A round black eye for the front of a toy's white ABS dome, 50,000 a year. Cats will bite and claw at it, so it has to be fixed for good and give a claw little edge to catch. Nothing that holds it may show from outside.

The dome's centre is the datum, x to the front, z up. The dome's radius is 27 mm outside and 25.5 mm inside. The seat for the eye is a recess about 21 mm across, with its axis raised 35° above level. Its floor lies on radius 26.4 mm and its side is a cone that opens at 38° to the axis. Two level holes, 2.1 mm across, run through the wall along x at y ±5, z 13. The inside of the dome can be reached from below until its floor goes on.

The eye is a shallow cap, 21 mm across and 1 mm thick. It fills the recess and stands only 0.4 mm proud, with a rounded edge, so a claw slides over it. Black ABS, moulded, needs no paint that could be scratched off.

Two pegs of 2 mm pass through the wall. Their ends are staked inside the dome into heads 3.2 mm across and 0.7 mm thick, which cannot pass the 2.1 mm holes. That holds the eye for good, and neither pegs nor heads can be seen. But the pegs are twice as thick as the 1 mm cap, so on a glossy face shallow sinks would show where they stand. The mould's outer face therefore has a fine matt grain, about 3 µm Ra, which hides them. Inside its rounded edge, that face slopes by more than 30° to the way the eye leaves the mould, so the grain doesn't drag. Two pegs also stop it from turning.

The pegs are level and not square to the cap, because the holes are. The cap's edge has the seat's 38° cone, which is 3° more than the tilt. The eye therefore goes in straight along x without catching, and it leaves its mould in the same direction. The pegs are moulded straight and get their heads only at assembly.

The model, in CadQuery:

```python
"""Eye. Origin at the dome's centre; its two pegs are staked inside the dome."""

import math
import cadquery as cq

DOME_R = 27
DOME_WALL = 1.5
EYE_D = 21
EYE_RISE = 35
EYE_T = 1
EYE_PROUD = 0.4
EYE_PEG_D, EYE_PEG_Y, EYE_PEG_Z, STAKE_D, STAKE_H = 2, 5, 13, 3.2, 0.7


def ball(radius):
    """A sphere centred on the dome's centre."""
    return cq.Workplane("XY").sphere(radius)


def eye_peg(d, y, inward, outward):
    """A level pin that reaches so far each way from the dome's inner face."""
    x = math.sqrt((DOME_R - DOME_WALL) ** 2 - y**2 - EYE_PEG_Z**2)
    return cq.Workplane("YZ", origin=(x - inward, y, EYE_PEG_Z)).circle(d / 2).extrude(inward + outward)


def eye_cap():
    outer, edge = DOME_R + EYE_PROUD, EYE_D / 2
    rim, slope = math.sqrt(DOME_R**2 - edge**2), math.tan(math.radians(EYE_RISE + 3))
    section = (
        cq.Sketch()
        .circle(outer)
        .circle(outer - EYE_T, mode="s")
        .polygon(
            [
                (0, rim - 3),
                (edge - 3 * slope, rim - 3),
                (edge, rim),
                (edge, outer + 1),
                (0, outer + 1),
                (0, rim - 3),
            ],
            mode="i",
        )
        .vertices(">(1,1,0)")
        .fillet(0.4)
        .reset()
    )
    cap = cq.Workplane("XZ").placeSketch(section).revolve(360, (0, 0, 0), (0, 1, 0))
    return cap.rotate((0, 0, 0), (0, 1, 0), 90 - EYE_RISE)


inner = DOME_R - DOME_WALL
eye = eye_cap()  # a fine matt grain on its outer face hides the sinks over the pegs
for y in (-EYE_PEG_Y, EYE_PEG_Y):
    peg = eye_peg(EYE_PEG_D, y, 3, 3).intersect(ball(DOME_R - 0.2)).cut(ball(inner - STAKE_H / 2))
    stake = eye_peg(STAKE_D, y, 3, 3).intersect(ball(inner)).cut(ball(inner - STAKE_H))
    eye = eye.union(peg).union(stake)

result = eye
```
